- A common-mode choke, a ring with three windings, stands on a circuit board in a motor drive. This part carries it, guides its wires into the board and parts its phases, between which up to 778 V peak acts.
- Datum: the ring's axis and the board's face.
- The ring's insulated eye is 17.8 mm across. With its windings the ring is 21.2 mm high and 36.6 mm across.
- The windings are centred at 45, 165 and 285°. Each sends down two wires, 2 mm thick, 17.2 mm from the axis and 33° either side of its centre. They are soldered under the board, and the windings are glued to this part.
- The board hangs upright, so the choke's 60 g pull sideways.
- A steel lid lies 30.8 mm above the board. Live solder tabs stand 24.8 mm from the axis on one side.
- Closed, warm room; flame-retardant material is required.
- 20,000 a year.

A round plate and a three-armed wall do all three jobs in one moulding.

The plate is 40 mm across and 2 mm thick, and keeps the windings off the board's copper. Its six holes of 2.1 mm hold the 2 mm wires in the board's pattern, so the choke drops in without each wire being aligned.

The wall stands in the ring's eye, where the three phases come closest. Its arms lie midway between the windings, at 105, 225 and 345°. They reach 8.7 mm from the axis at the foot; with their taper they stand 0.3 to 0.4 mm short of the eye, and so centre the ring as it drops on. Its sideways weight is held by the glue and the soldered wires, which have only 0.05 mm of play a side in their holes. At 26 mm high the arms stand 2.8 mm above the windings and 4.8 mm below the lid.

The arms are 1.8 mm thick at the foot and taper by 0.6° a side, so the part leaves a simple two-part mould. Flame-retardant, glass-filled PBT stays stiff in the warm room and bears soldering close by.

The model, in build123d:

```python
"""Filter base."""

from math import cos, radians, sin, tan
from build123d import *

SIDES = (-1, 1)
DRAFT = 0.6
SIDE_DRAFT = 1
ROOT_R = 0.5
SLIP_PLAY = 0.2
FILTER_WIRE = 2
FILTER_BUILD = 2.2
FERRITE_R = 12.5
FERRITE_T = 5
CUP_T = 0.9
CUP_PLAY = 0.2
FILTER_BASE_D, FILTER_BASE_T, FILTER_WALL, FILTER_WALL_R, FILTER_WALL_H, FILTER_LEAD_ANGLE = 40, 2, 1.8, 0.6, 26, 33
FILTER_ANGLES = (165, 45, 285)  # the windings of L1, L2 and L3
FILTER_LEAD_R = FERRITE_R + (FERRITE_T + FILTER_BUILD) / 2 + CUP_PLAY + CUP_T


def lean(length, angle):
    return length * tan(radians(angle))


def prism(sketch, z0, z1, draft=0, mode=Mode.ADD, r=0):
    """Extrudes a sketch from z0 to z1; it narrows by the draft on the way, and its far edges are rounded by r."""
    bodies = extrude(Plane.XY.offset(z0) * sketch, abs(z1 - z0), dir=(0, 0, z1 - z0), mode=Mode.PRIVATE).solids()
    if draft:
        foot = Plane((0, 0, z0), z_dir=(0, 0, z1 - z0))
        bodies = [body.draft(body.faces().filter_by(Plane.XY, reverse=True), foot, draft) for body in bodies]
    if r:
        bodies = [body.fillet(r, body.edges().group_by(Axis.Z)[-(z1 > z0)]) for body in bodies]
    add(bodies, mode=mode)


def pins(at, d, z0, z1, draft=0, mode=Mode.ADD, r=0):
    """Round bosses, d across at z0, which narrow by the draft toward z1; their far edges are rounded by r."""
    with BuildPart(mode=Mode.PRIVATE) as pin:
        if draft:
            Cone(d / 2, d / 2 - lean(abs(z1 - z0), draft), abs(z1 - z0))
        else:
            Cylinder(d / 2, abs(z1 - z0))
        if r:
            fillet(pin.edges().sort_by(Axis.Z)[-1], r)
    with Locations(*[Location((x, y, (z0 + z1) / 2), (0 if z1 > z0 else 180, 0, 0)) for x, y in at]):
        add(pin.part, mode=mode)


def holes(at, d, z0, z1, draft=0, r=0):
    pins(at, d, z0, z1, draft, Mode.SUBTRACT, r)


def blend(r):
    """Rounds the roots of what was added last."""
    fillet(edges(Select.NEW), r)


def polar(r, angle):
    return r * cos(radians(angle)), r * sin(radians(angle))


CENTRE = [(0, 0)]


def filter_leads():
    """Where each winding of the common-mode choke starts and ends, about the ring's axis."""
    return [polar(FILTER_LEAD_R, angle - s * FILTER_LEAD_ANGLE) for angle in FILTER_ANGLES for s in SIDES]


reach = FERRITE_R - FERRITE_T / 2 - CUP_PLAY - CUP_T - SLIP_PLAY
with BuildSketch() as barriers:
    with PolarLocations(reach / 2, len(FILTER_ANGLES), FILTER_ANGLES[0] + 60):
        Rectangle(reach, FILTER_WALL)
    fillet(vertices(), FILTER_WALL_R)
with BuildPart() as base:
    pins(CENTRE, FILTER_BASE_D, 0, FILTER_BASE_T, SIDE_DRAFT)
    prism(barriers.sketch, FILTER_BASE_T / 2, FILTER_WALL_H, DRAFT)
    blend(ROOT_R)
    holes(filter_leads(), FILTER_WIRE + SLIP_PLAY / 2, 0, FILTER_BASE_T)

result = base.part
```
